On top of each rotor shaft in our flying toy sits a small fitting on which the rotor can tilt. Work in mm from the cross-pin's axis.

The acetal shaft is 2 across and ends 1.8 above the pin. From 1.4 below the pin upward it has flats 1.5 apart, square to the pin. The pin is a coiled spring pin, 1 x 8; it must be tight in your part and in the shaft. The top bearing lug ends 5.5 below.

The rotor's hub turns on the pin's free ends. Its window, measured across the pin, is 3.9 wide at the hub's underside, 2.9 below, and 3.5 wide at its top, 1.5 above. Along the pin it measures 3.5 at the underside and 3.3 at the top. Your part must stop the tilt at 5° each way.

It spins at up to 4,950 rpm and carries 6 mN m at stall. A hand may pull the rotor with 50 N. Two per toy, 600,000 a year.

The window leaves room for a neck of only about 3.4 mm round a 2 mm shaft, so the wall is under 0.7 mm. It must hold a sprung pin and serve as a stop. That calls for metal. Zinc die casting suits the quantity, and the piece weighs only about 0.4 g.

The bore of 2.03 mm slips over the shaft's full section for 3.8 mm, which keeps the head upright. Above that, two flats turn it and bring the pin holes into line. The 1 mm cross hole is drilled after casting, for a press fit on the pin, which is up to 1.15 mm across when free.

The neck tapers slightly upward. At 5° the window touches it above the pin on one side and below on the other, so play at the pin hardly changes the angle. A 6 mm flange sits 3.2 mm below the pin and backs the hub in a knock. The foot ends 0.3 mm above the bearing lug. Nickel plating protects the surface.

CAD program (build123d, mm):

```python
"""Rotor head. z points up the shaft, and z = 0 lies 2 below the cross-pin's axis."""

from math import cos, radians, sin, tan
from build123d import *

DRAFT = 1
SLIP = 0.03
CEMENT = 0.05
LEAD_IN = 0.3
SHAFT_D = 2
LUG_LEAD = 0.2
TIP_FLATS, TIP_AT = 1.5, 0.6  # the shaft's tip, which clocks the head; its shoulder's level in the head
HUB_LEVELS = (-0.9, 3.5)
PIN_HOLE = 1
PIN_Z = 2
TILT = 5
HEAD_D, HEAD_FOOT, HEAD_TOP, NECK_D = 6, -3.2, HUB_LEVELS[1] + LEAD_IN, 3.4
HEAD_STOP = PIN_Z + (HUB_LEVELS[0] - PIN_Z - HEAD_D / 2 * sin(radians(TILT))) / cos(radians(TILT))
SLOPE = tan(radians(DRAFT))
UP = (Align.CENTER, Align.CENTER, Align.MIN)


def rod(x, z, y0, y1, d0, d1=None):
    """A round plug along y."""
    plane = Plane((x, y0, z), x_dir=(1, 0, 0), z_dir=(0, y1 - y0, 0))
    return Solid.make_cone(d0 / 2, d1 / 2, abs(y1 - y0), plane) if d1 else Solid.make_cylinder(d0 / 2, abs(y1 - y0), plane)


def flatted_bore(d, flats):
    """A round bore that centres a part on its shaft, with two flats that turn it."""
    with BuildSketch() as section:
        Circle(d / 2)
        Rectangle(2 * d, flats + CEMENT, mode=Mode.INTERSECT)
    return section.sketch


def neck_r(level):
    """The head's neck tapers from its flange."""
    return NECK_D / 2 - abs(level - HEAD_STOP) * SLOPE


def head_casting():
    """The rotor head as cast. Its neck is the stop of the rotor's tilt, and its flange backs the hub in a knock."""
    r, bore, high = HEAD_D / 2, (SHAFT_D + SLIP) / 2, HUB_LEVELS[1]
    with BuildPart() as part:
        with BuildSketch(Plane.XZ):
            Polygon((0, HEAD_FOOT), (neck_r(HEAD_FOOT), HEAD_FOOT), (NECK_D / 2, HEAD_STOP - 1.1), (r - 0.03, HEAD_STOP - 0.7), (r, HEAD_STOP), (NECK_D / 2, HEAD_STOP),
                    (neck_r(high), high), (neck_r(high) - LUG_LEAD, HEAD_TOP), (0, HEAD_TOP), align=None)
        revolve(axis=Axis.Z)
        with Locations((0, 0, HEAD_FOOT)):
            Cylinder(bore, TIP_AT - HEAD_FOOT, align=UP, mode=Mode.SUBTRACT)
            Cone(bore + LUG_LEAD, bore, LEAD_IN, align=UP, mode=Mode.SUBTRACT)
        with BuildSketch(Plane.XY.offset(TIP_AT)):
            add(flatted_bore(2 * bore, TIP_FLATS))
        extrude(amount=HEAD_TOP, mode=Mode.SUBTRACT)
    return part.part


with BuildPart() as part:
    add(head_casting())
    add(rod(0, PIN_Z, -NECK_D, NECK_D, PIN_HOLE), mode=Mode.SUBTRACT)

result = part.part
```
